Inside a cabinet's left end, the front post stands 27 mm proud of the 18 mm end panel, and a drawer slide, 27 mm high and 250 mm long, has to be carried flush with the post. Measured back from the post's rear face and up from the underside of the rail below the drawer, the slide starts at 2 mm, with its screws at 39, 135 and 231 back and 40 up; the rail, 18 mm thick, butts against the same piece as far as 42 back and is held by a cam bolt with a wood thread at 27 back and 9 up. A thin back sheet crosses behind at 32 degrees, 243 mm back at the end panel and 260 mm back at the slide's face; the drawer weighs about 80 N loaded and pulls out by 175 mm, and 3,000 pieces are needed a year.

This is a hidden packing piece that must hold screws, so planed pine will do. It is 27 mm thick to come flush with the post, and 70 mm high, so that one block takes both the slide and the bolt of the rail below it.

The rear end is sawn at 32 degrees to follow the back sheet, about 1 mm clear of it. The piece is 242 mm long at the end panel and 259 mm at the slide's face. A square end at 242 mm would leave the last 10 mm of the slide without support.

Two 4 x 40 screws hold it, with 13 mm of thread in the end panel. They are countersunk and sit below the slide, behind the rail's end, so neither covers them. The slide has three pilot holes, and the cam bolt a 5 mm hole.

CAD program (OpenSCAD, mm):

```openscad
/*
Left bearer.

x = 0 is the slide's face; y runs back from the post's rear face, and z up from the bearer's lower edge, 10 mm below the rail's underside.
OPENING_H, RAIL_Z, BEARER_Z and SLIDE_Z count from the top of the cabinet's bottom panel, and RAIL_CAM_Y from the post's front face.
*/

$fn = 96;

BOARD = 18;  // square edges are sanded off by 0.4 before painting, and drawn sharp
MID = BOARD / 2;
POST_W = 45;
BACK_ANGLE = 32;
SLOPE = tan(BACK_ANGLE);
OPENING_H = 386;  // of the doors
RAIL_Z = OPENING_H + MID;
BEARER_T = POST_W - BOARD;
BEARER_Z = 376;
BEARER_H = 70;
BEARER_L = 242;  // its length on the end panel
SLIDE_STEEL = 1;
CASE_RAIL_HOLES = [37, 133, 229];
SLIDE_Z = 426;
SLIDE_SET_BACK = 2;
SLIDE_SCREW = 13;
RAIL_CAM_Y = 45;
SCREW_CLEAR = 4.5;
SCREW_HEAD = 8;
BEARER_SCREWS = [for (y = [85, 185]) [y, 24]];  // from its front end and lower edge

eps = 0.01;

// places its children at [y, z] points on the slide's face, with their z into the bearer
module into_face(points) {
    for (p = points)
        translate([0, p[0], p[1]])
            rotate([0, -90, 0])
                children();
}

module hole(d, depth) {
    translate([0, 0, -eps])
        cylinder(h = depth + eps, d = d);
}

module csk_hole(d, head_d, depth) {
    hole(d, depth);
    // 90 degree countersink
    translate([0, 0, -eps])
        cylinder(h = head_d / 2 + eps, r1 = head_d / 2 + eps, r2 = 0);
}

module pilot(points, screw_d, reach) {
    into_face(points)
        hole(round(0.7 * screw_d * 10) / 10, round(reach + 1));
}

module bolt_holes(points) {
    into_face(points)
        hole(5, 12);
}

module left_bearer() {
    // brings the slide flush with the post
    difference() {
        linear_extrude(height = BEARER_H)
            polygon([  // its rear end follows the angled back
                [0, 0],
                [-BEARER_T, 0],
                [-BEARER_T, BEARER_L],
                [0, BEARER_L + BEARER_T * SLOPE]
            ]);
        into_face(BEARER_SCREWS)
            csk_hole(SCREW_CLEAR, SCREW_HEAD, BEARER_T + eps);
        bolt_holes([[RAIL_CAM_Y - BOARD, RAIL_Z - BEARER_Z]]);
        pilot([for (y = CASE_RAIL_HOLES) [SLIDE_SET_BACK + y, SLIDE_Z - BEARER_Z]], 4, SLIDE_SCREW - SLIDE_STEEL);
    }
}

left_bearer();
```
